- Job: hold two ball bearings in the end of a round cartridge on a rotor's shaft line.
- The cartridge is 70 mm in diameter. Its end face has four M4 threads on a 54 mm circle. The bearings' 40 mm bore is flush with that face when they are in.
- The outer ring runs from 29 to 40 mm in diameter and must be held. The inner ring, 28.5 mm outside, and a 28 mm shaft nut that stands 8.7 mm out of the face turn at up to 1,200 rpm and must stay free.
- Ahead thrust and water pressure push the outer rings against this part with about 360 N.
- The finished cartridge, with this part on it, is pushed through a 70 mm bore.
- Surroundings are dry. One is needed a year.

A flat ring with a shim under it does this. Its 34 mm hole overlaps the outer bearing ring by 3 mm all round and clears the turning nut by 3 mm.

The outside is 68 mm, so it follows the cartridge through the 70 mm bore with 1 mm to spare on each side. Four 4.5 mm holes on the 54 mm circle take the screws, and their heads stay inside the edge.

The thrust acts about 8.5 mm inside the screw circle. Over the 4 mm section along that circle, less the holes, 360 N gives roughly 8 MPa, which is very little for aluminium 6061-T6.

The cartridge's bore centres the bearings, so the ring's outline needs no close fit. Endways, the flat ring alone wouldn't surely hold them: each bearing may be up to 0.12 mm narrower than its nominal width, so the pair can lie 0.24 mm under the cartridge's face and would shift by as much when the thrust reverses. A shim ring, 34 mm inside and 39.5 mm outside, therefore goes between the outer bearing ring and this part. With the bearings pushed home, their depth under the face is measured, and the shim is made 0.02 to 0.05 mm thicker than that, so that it stands out of the face by as much. This takes a shim of 0.02 to 0.29 mm. A set of four stainless steel foils, 0.02, 0.05, 0.1 and 0.2 mm thick, gives it, singly or stacked, in steps of 0.03 mm at most. The four screws, at about 2.5 kN each, then bend the ring between the shim and its own rim to about 90 MPa, a third of the alloy's yield strength. The model below is the cover ring alone, since the shim's thickness is known only at assembly.

The ring is laser-cut from sheet with its holes and deburred, so that it lies flat and sheds nothing into the bearings. The foils are laser-cut and deburred too. In the dry space it needs no coating.

The part in FreeCAD (millimetres):

```python
"""Bearing cover. A shim, 34 x 39.5 and fitted by measurement, goes between it and the outer bearing ring."""

import FreeCAD as App
import Part
from FreeCAD import Vector

CARTRIDGE_D = 70
COVER_PCD = 54
CLEARANCE = {3: 3.4, 4: 4.5, 5: 5.5, 6: 6.6, 8: 9.0, 10: 11.0}
COVER_T = 4

cover = Part.makeCylinder(CARTRIDGE_D / 2 - 1, COVER_T)
cover = cover.cut(Part.makeCylinder(17, COVER_T))
for angle in (0, 90, 180, 270):
    centre = App.Rotation(Vector(0, 0, 1), angle).multVec(Vector(COVER_PCD / 2, 0, 0))
    cover = cover.cut(Part.makeCylinder(CLEARANCE[4] / 2, COVER_T, centre))

result = cover
Part.show(result)
```
